The owner of a protein skimmer sets its water level by turning an upright PVC pipe, 25 mm outside with a 2.8 mm wall, and needs something to grip at its top. This part sits there for good and must also close the pipe, so that water can't rise out of it. Measured from the pipe's axis, the rim of the waste cup's lid comes within 25.5 mm on one side, and fingers reach down past it. The cup's floor is 56 mm above the pipe's end. Turning takes up to 0.5 N m, often with wet fingers, and somebody may lean on it with 20 N. It sits in salt spray but above the water. 1,500 will be made each year.

A wet hand needs shape to push against, not a fine knurl. A lobed disc gives that and can be routed from 5 mm acrylic sheet, with no mould to pay for.

- **Size:** 44 mm across. It stays 3.5 mm outside the cup lid's rim, and 0.5 N m needs 0.5/0.022 = 23 N at the lobes.
- **Grip:** six lobes of 8 mm radius with 6 mm valleys between them, nearly 4 mm deep. The cutter follows both curves without a sharp inside corner. The top edge is rounded to 1 mm for the fingers.
- **Pipe's seat:** a pocket from below, 25.6 mm across and 2 mm deep. The 0.6 mm of play suits raw pipe and gap-filling two-part cement, which bonds PVC to acrylic. The 3 mm left above the pocket closes the pipe.

The pocket and the rounded edge lie on opposite faces, so the sheet is turned over once.

The model, in OpenSCAD:

```openscad
// Knob.

$fn = 96;

PLATE = 5;
GROOVE = 2;
TUBE_PLAY = 0.6;
EDGE_R = 1;
PIPE_D = 25;
KNOB_D = 44;
LOBES = 6;
LOBE_R = 8;
VALLEY_R = 6;
eps = 0.01;

// Lobe centres and valley centres lie on two circles, half a pitch apart
half_pitch = 180 / LOBES;
lobe_pos = KNOB_D / 2 - LOBE_R;
valley_pos = lobe_pos * cos(half_pitch)
    + sqrt(pow(LOBE_R + VALLEY_R, 2) - pow(lobe_pos * sin(half_pitch), 2));

// Point where a lobe runs into the next valley
share = LOBE_R / (LOBE_R + VALLEY_R);
touch_x = lobe_pos + share * (valley_pos * cos(half_pitch) - lobe_pos);
touch_y = share * valley_pos * sin(half_pitch);

// Half the sweep of each arc, about its own centre
lobe_angle = atan2(touch_y, touch_x - lobe_pos);
valley_angle = lobe_angle - half_pitch;
lobe_steps = round($fn * lobe_angle / 180);
valley_steps = round($fn * valley_angle / 180);

function polar(radius, angle) = [radius * cos(angle), radius * sin(angle)];

// Outline of the knob, moved inwards by inset
function plan(inset) = [
    for (i = [0 : LOBES - 1])
        let (a = 2 * half_pitch * i)
        each concat(
            [for (s = [0 : lobe_steps])
                polar(lobe_pos, a)
                + polar(LOBE_R - inset,
                        a + lobe_angle * (2 * s / lobe_steps - 1))],
            [for (s = [1 : valley_steps - 1])
                polar(valley_pos, a + half_pitch)
                + polar(VALLEY_R + inset,
                        a + half_pitch + 180
                        + valley_angle * (1 - 2 * s / valley_steps))]
        )
];

module knob() {
    fillet_steps = $fn / 4;

    // Height and inset of each layer: straight wall, then the rounded top edge
    layers = concat(
        [[0, 0]],
        [for (s = [0 : fillet_steps])
            let (t = 90 * s / fillet_steps)
            [PLATE - EDGE_R + EDGE_R * sin(t), EDGE_R * (1 - cos(t))]]
    );
    n = len(plan(0));
    top = len(layers) - 1;

    polyhedron(
        points = [for (l = layers) for (p = plan(l[1])) [p[0], p[1], l[0]]],
        faces = concat(
            [[for (i = [0 : n - 1]) i]],
            [for (k = [0 : top - 1]) for (i = [0 : n - 1])
                let (j = (i + 1) % n)
                [k * n + i, (k + 1) * n + i, (k + 1) * n + j, k * n + j]],
            [[for (i = [n - 1 : -1 : 0]) top * n + i]]
        ),
        convexity = 6
    );
}

module groove() {
    translate([0, 0, -eps])
        cylinder(d = PIPE_D + TUBE_PLAY, h = GROOVE + eps);
}

difference() {
    knob();
    groove();
}
```
